This cover closes the back of a driverless floor scrubber, 200 a year. Heights z are from the floor, x from the centreline, y back from the drive axle.

Edges: side panels end at y = 128, 340 out (332 below z = 359), drawing in to 322 at the top; the top cover starts at z = 1,070.

Screw seats on the frame: (±180, 468) and (±180, 1,030), at y = 224, M5. The welded frame may be 2 mm out.

What must come through or stay reachable:
- suction elbow, 38 pipe with a 60 flange, from (0, 1,000) bending down
- handle ends, 20 diameter, at (±227.5, 1,000)
- dock fittings within x ±175, z 514 to 656
- battery hatch, 516 wide, z 200 to 428
- drain hose, 32 diameter, at (−295, 350); its two M5 clips sit at x = −280, z = 720 and 950

Nothing may stand further back than y = 250; the dock's pins arrive at 255. It is splashed and knocked.

This part is a shallow shell with many openings, 110 mm deep and 853 high. I form it in 3 mm ABS, rout the openings, drill and paint; a change of opening then costs only a new routing path. The back stands at y = 240.

The four screw seats lie in conical dimples, so the heads stay below the surface. Their holes are 9 mm for M5 screws, which lets the cover float 2 mm each way on a welded frame.

The hatch opening is 524 wide, 4 mm clear on each side, and runs out through the lower edge, so the battery can slide straight back. The dock opening is 364 × 172, with 7 mm or more round the fittings. The suction elbow gets an upright slot 132 × 64, because it turns down as it leaves. The drain hose has a 42 mm hole, 5 mm clear all round, and the handle ends 28 mm holes. Those give 4 mm all round: 2 for the frame and 2 for the cover's float. Holes of 22 mm would leave 1 mm round a 20 mm handle, 3 mm too little, and the handle could foul the cover. Two columns of five vent slots, 110 × 10, lie between the dock fittings and the elbow.

The part in CadQuery (millimetres):

```python
"""Rear cover."""

import math
import cadquery as cq

SIDES = (-1, 1)
EZ = cq.Vector(0, 0, 1)
CLEAR = {3: 3.4, 4: 4.5, 5: 5.5, 6: 6.6, 8: 9}  # clearance holes, ISO 273 medium
WALL = 3
REAR_HALF = 340
REAR_Y = 240
REAR_SEAM_Y = 130
REAR_FULL = 3
PLAN_DRAFT = 2.5
SHELL_Z, WAIST_Z, TUCK = 359, 394, 8  # the shell tucks in below its waist
SIDE_TOP_Z = 1068
TUMBLE_Z, TUMBLE = 990, 18  # above TUMBLE_Z the rear shoulders draw in
REAR_Z = 215
DIMPLE_D = 20
COVER_HOLE = 9
LOOP_HOLE = 42
CLIP_X = -280
CLIP_Z = (720, 950)
VENTS, VENT_Z, VENT_PITCH, VENT_W, VENT_H = 5, 700, 24, 110, 10
FRAME_X = 215
PLATE_T = 6
SHEET_T = 4
OUTER_X = FRAME_X + PLATE_T
FRAME_Z = 440
TRAY_Z = 170
TRAY_TOP_Z = TRAY_Z + PLATE_T
HATCH_HALF = 258
HATCH_Z = (200, 428)
BRACKET_HOLE = 24
FLOOR_Z = FRAME_Z + SHEET_T
TUBE = 25
POST_X = 227.5
RAIL_Z = 1079
HIGH_SCREW_Z = RAIL_Z - TUBE - BRACKET_HOLE
REAR_SEAT_Y, REAR_SEATS = 224, [(s * 180, z) for s in SIDES for z in (FLOOR_Z + BRACKET_HOLE, HIGH_SCREW_Z)]
HANDLE_Z = 1000
HANDLE_D = 20
VACUUM_Z = 1000
DRAIN_AT = (-110, 70)
BRANCH_OUT = 74
FITTINGS = {  # side, y, z, and the two screws
    "Pump": (1, -25, 280, ((0, 40), (0, -40))),
    "Filter": (1, 152, 190, ((-36, 4), (36, 4))),  # bowl and tap hang free below the rear cover
    "Water valve": (1, -185, 280, ((-16, -32), (16, -32))),
    "Drain valve": (-1, DRAIN_AT[1], 350, ((-42, -22), (42, -22))),
}
FITTINGS["Speaker"] = (-1, *FITTINGS["Pump"][1:])  # on the pump's holes in the other plate; it sounds through the open underside
BRANCH_X, BRANCH_Z = -OUTER_X - BRANCH_OUT, FITTINGS["Drain valve"][2]
DOCK_EDGES = (492, 680)
DOCK_OPENING = (364, 172)


def tucked(z):
    return TUCK * min(max((WAIST_Z - z) / (WAIST_Z - SHELL_Z), 0), 1)


def tumbled(z):
    return TUMBLE * (max(z - TUMBLE_Z, 0) / (SIDE_TOP_Z - TUMBLE_Z)) ** 2


def corner(half, y0, y1, full):
    """A quarter of the plan, from the middle line at y1 round to the seam at y0."""
    points = []
    for k in range(241):
        turn = math.radians(k * 90 / 240)
        reach = (math.sin(turn) ** full + abs(math.cos(turn)) ** full) ** (-1 / full)
        depth = (y1 - y0) * reach * math.cos(turn)
        points.append(cq.Vector((half - abs(depth) * math.tan(math.radians(PLAN_DRAFT))) * reach * math.sin(turn), y0 + depth))
    return points


def girth(points):
    run = [0]
    for a, b in zip(points, points[1:]):
        run.append(run[-1] + (b - a).Length)
    return run


def inward(points, depth):
    """Each point of a plan line moved in by the depth; the line keeps its ends on the middle and the seam."""
    moved = []
    for k, point in enumerate(points):
        way = (points[min(k + 1, len(points) - 1)] - points[max(k - 1, 0)]).normalized()
        if k == 0:
            normal = cq.Vector(0, -1)
        elif k == len(points) - 1:
            normal = cq.Vector(-1, 0)
        else:
            normal = cq.Vector(way.y, -way.x)
        moved.append(point + normal * depth)
    return moved


def spaced(points, count):
    run = girth(points)
    spots = [points[0]]
    for k in range(1, count):
        s = run[-1] * k / count
        i = max(j for j, r in enumerate(run) if r <= s)
        spots.append(points[i] + (points[i + 1] - points[i]) * ((s - run[i]) / (run[i + 1] - run[i])))
    return [*spots, points[-1]]


def plan_line(half, z):
    """A spline from the -x seam to the +x seam through the points of its +x half."""
    points = [cq.Vector(-p.x, p.y, z) for p in half[:0:-1]] + [cq.Vector(p.x, p.y, z) for p in half]
    return cq.Edge.makeSpline(points, parameters=list(range(len(points))))


def rear_points(z):
    return spaced(inward(corner(REAR_HALF - tumbled(z), REAR_SEAM_Y, REAR_Y, REAR_FULL), tucked(z)), 20)


def rear_line(z, inset):
    return plan_line(inward(rear_points(z), inset), z)


def between(a, b):
    """The outline between two lines that run the same way."""
    return cq.Wire.assembleEdges([
        a,
        cq.Edge.makeLine(a.endPoint(), b.endPoint()),
        b,
        cq.Edge.makeLine(b.startPoint(), a.startPoint()),
    ])


def within(line, back):
    """The outline between a line and its chord, carried on by the vector back."""
    a, b = line.startPoint(), line.endPoint()
    corners = [b, b + cq.Vector(*back), a + cq.Vector(*back), a]
    return cq.Wire.assembleEdges([line, *(cq.Edge.makeLine(p, q) for p, q in zip(corners, corners[1:]))])


def levels(low, high, step):
    count = round((high - low) / step)
    return [low + (high - low) * k / count for k in range(count + 1)]


def point_at(line, x):
    low, high = 0, 40  # the line's parameter counts its points
    for _ in range(30):
        middle = (low + high) / 2
        low, high = (middle, high) if line.positionAt(middle, mode="parameter").x < x else (low, middle)
    return line.positionAt(low, mode="parameter")


def on_rear(x, z):
    """A plane on the rear cover's upright wall: its y points up, its z out."""
    line = rear_line(z, 0)
    along = point_at(line, x + 4) - point_at(line, x - 4)
    return cq.Plane(point_at(line, x), along * -1, EZ.cross(along))


def facing(y):
    """An upright workplane that looks forward."""
    return cq.Workplane("XZ", origin=(0, y, 0))


def dimples(grow=0):
    """The cones in which the cover screws' heads lie."""
    slope = math.radians(45)
    low = DIMPLE_D / 2 + grow * math.tan((math.pi / 2 - slope) / 2)
    cone = cq.Solid.makeCone(low, low + 23 * math.tan(slope), 23, cq.Vector(0, 0, 0), cq.Vector(0, 0, -1))
    return (
        facing(REAR_SEAT_Y + WALL - grow)
        .pushPoints(REAR_SEATS)
        .eachpoint(lambda loc: cone.moved(loc), True)
        .combine()
    )


def rear_rows():
    return (REAR_Z, SHELL_Z), (SHELL_Z, WAIST_Z), (WAIST_Z, TUMBLE_Z), levels(TUMBLE_Z, SIDE_TOP_Z, 26)


def rear_body(inset):
    body = cq.Workplane()
    for heights in rear_rows():
        body = body.union(cq.Solid.makeLoft([within(rear_line(z, inset), (0, -20, 0)) for z in heights]))
    return body


def rear_openings():
    """In x and z: the suction elbow, the handle, the vents, the dock plate, the drain hose and the battery's hatch."""
    rounds = (
        facing(REAR_SEAM_Y)
        .pushPoints([(0, VACUUM_Z - 30)])
        .slot2D(132, 64, 90)
        .pushPoints([(s * POST_X, HANDLE_Z) for s in SIDES])
        .circle(HANDLE_D / 2 + 4)  # 2 for the welded frame, 2 for the cover's float
        .pushPoints([(s * 105, VENT_Z + k * VENT_PITCH) for s in SIDES for k in range(VENTS)])
        .slot2D(VENT_W, VENT_H)
        .pushPoints([(BRANCH_X, BRANCH_Z)])
        .circle(LOOP_HOLE / 2)
        .extrude(-200)
    )
    windows = (
        facing(REAR_SEAM_Y)
        .pushPoints([(0, sum(DOCK_EDGES) / 2)])
        .rect(*DOCK_OPENING)
        .pushPoints([(0, (TRAY_TOP_Z + HATCH_Z[1] + 4) / 2)])
        .rect(2 * HATCH_HALF + 8, HATCH_Z[1] + 4 - TRAY_TOP_Z)
        .extrude(-200)
        .edges("|Y")
        .fillet(11)
    )
    return rounds.union(windows)


humps = dimples(WALL).intersect(rear_body(WALL / 2))

cover = cq.Workplane()
for heights in rear_rows():
    cover = cover.union(cq.Solid.makeLoft([between(rear_line(z, 0), rear_line(z, WALL)) for z in heights]))
cover = cover.union(humps).cut(dimples())
cover = cover.cut(facing(REAR_SEAT_Y + WALL).pushPoints(REAR_SEATS).circle(COVER_HOLE / 2).extrude(5, both=True))
for z in CLIP_Z:
    cover = cover.cut(cq.Workplane(on_rear(CLIP_X, z)).workplane(offset=-5).circle(CLEAR[5] / 2).extrude(10))
cover = cover.cut(rear_openings())

result = cover
```
